This part carries a quarter turn from the stainless 304 handle of an outdoor cabinet, through the door, to the latch cam behind it; 400 are needed a year. Measured from the door's outer face, the handle's 25 mm wide strip lies 44 mm in front; a plain bush of 16 mm bore reaches from 1.8 mm behind to 10.2 mm in front, ending in a 24 mm flange, and holds a 13 × 1.5 mm O-ring against rain; a spacer, shim and two disc springs, all bored 16 to 16.5 mm, lie behind the door; and the cam, 4 mm thick with an 11.3 mm square hole, starts 18 mm behind and is followed by a 2 mm washer and an M10 locknut. The springs push the cam back with up to 687 N, so that friction holds the handle, and a hand can twist or tip it with 20 N m.

Its outer end stands in the rain and is welded to a stainless handle, so it is stainless 304 too. All but the cam's drive is round: it is turned, then the square is milled.

- **Shaft:** 15.95 mm runs in the bush and passes the springs. A 20 mm collar bears on the bush's flange, and the 28.2 mm from there to the cam's shoulder sets how far the springs are pressed.
- **Seal:** the 13.6 mm groove leaves 1.2 mm for the 1.5 mm cord, a 20% squeeze. Tipping stresses it to 20,000 / (π × 13.6³ / 32) = 81 MPa.
- **Drive:** an 11 mm square is nearly the largest with full corners in this shaft, and leaves a 2.5 mm shoulder beside each flat. It is 3.6 mm long, 0.4 less than the cam, so the nut clamps the cam. Its bearing under a full hand is to be tested.
- **Neck:** 15 mm leaves 5 mm of handle on each side for the weld.

The model, in FreeCAD:

```python
"""Spindle."""

import FreeCAD as App
import Part
from FreeCAD import Vector

STRIKE = 23  # from the door's outer face to the back of the cabinet's front flanges, behind which rods moved by the cam catch
HANDLE_OUT = 50
HANDLE_T = 6
PLATE_T = 2.5
BOSS_H = 5
GASKET_SEATED = 1.7
BUSH_T = 1
BOSS_TOP = GASKET_SEATED + PLATE_T + BOSS_H
NECK_D, COLLAR_D, COLLAR_L = 15, 20, 2
LATCH_PLAY = 0.6
M8_WASHER = 1.6
ROD_FACE = STRIKE + LATCH_PLAY
CAM_T = 4
CAM_BACK = ROD_FACE - M8_WASHER
CAM_FACE = CAM_BACK - CAM_T
SPINDLE_D, SQUARE, SQUARE_L = 15.95, 11, 3.6
SPINDLE_M, SPINDLE_END, RELIEF_D, RELIEF_L = 10, 39, 7.8, 2.5
GROOVE_D, GROOVE_W, GROOVE_OUT = 13.6, 2, 4  # squeezes a 13 x 1.5 O-ring 20% in the bush

collar, seat = BOSS_TOP + BUSH_T, -CAM_FACE - SQUARE_L
flare, end = (COLLAR_D - NECK_D) / 2, HANDLE_OUT - HANDLE_T
profile = [(0, end), (NECK_D, end), (NECK_D, collar + COLLAR_L + flare), (COLLAR_D, collar + COLLAR_L), (COLLAR_D, collar),
           (SPINDLE_D, collar), (SPINDLE_D, GROOVE_OUT + GROOVE_W / 2), (GROOVE_D, GROOVE_OUT + GROOVE_W / 2),
           (GROOVE_D, GROOVE_OUT - GROOVE_W / 2), (SPINDLE_D, GROOVE_OUT - GROOVE_W / 2),
           (SPINDLE_D, seat + 0.5), (SPINDLE_D - 1, seat), (RELIEF_D, seat), (RELIEF_D, seat - RELIEF_L),
           (SPINDLE_M, seat - RELIEF_L), (SPINDLE_M, 1 - SPINDLE_END), (SPINDLE_M - 2, -SPINDLE_END), (0, -SPINDLE_END)]
points = [Vector(d / 2, 0, z) for d, z in profile]
face = Part.Face(Part.makePolygon(points + points[:1]))
spindle = face.revolve(Vector(0, 0, 0), Vector(0, 0, 1), 360)

# square drive for the cam
ring = Part.makeCylinder(COLLAR_D / 2, SQUARE_L, Vector(0, 0, seat))
square = Part.makeBox(SQUARE, SQUARE, SQUARE_L, Vector(-SQUARE / 2, -SQUARE / 2, seat))
spindle = spindle.cut(ring.cut(square))

result = spindle
Part.show(result)
```
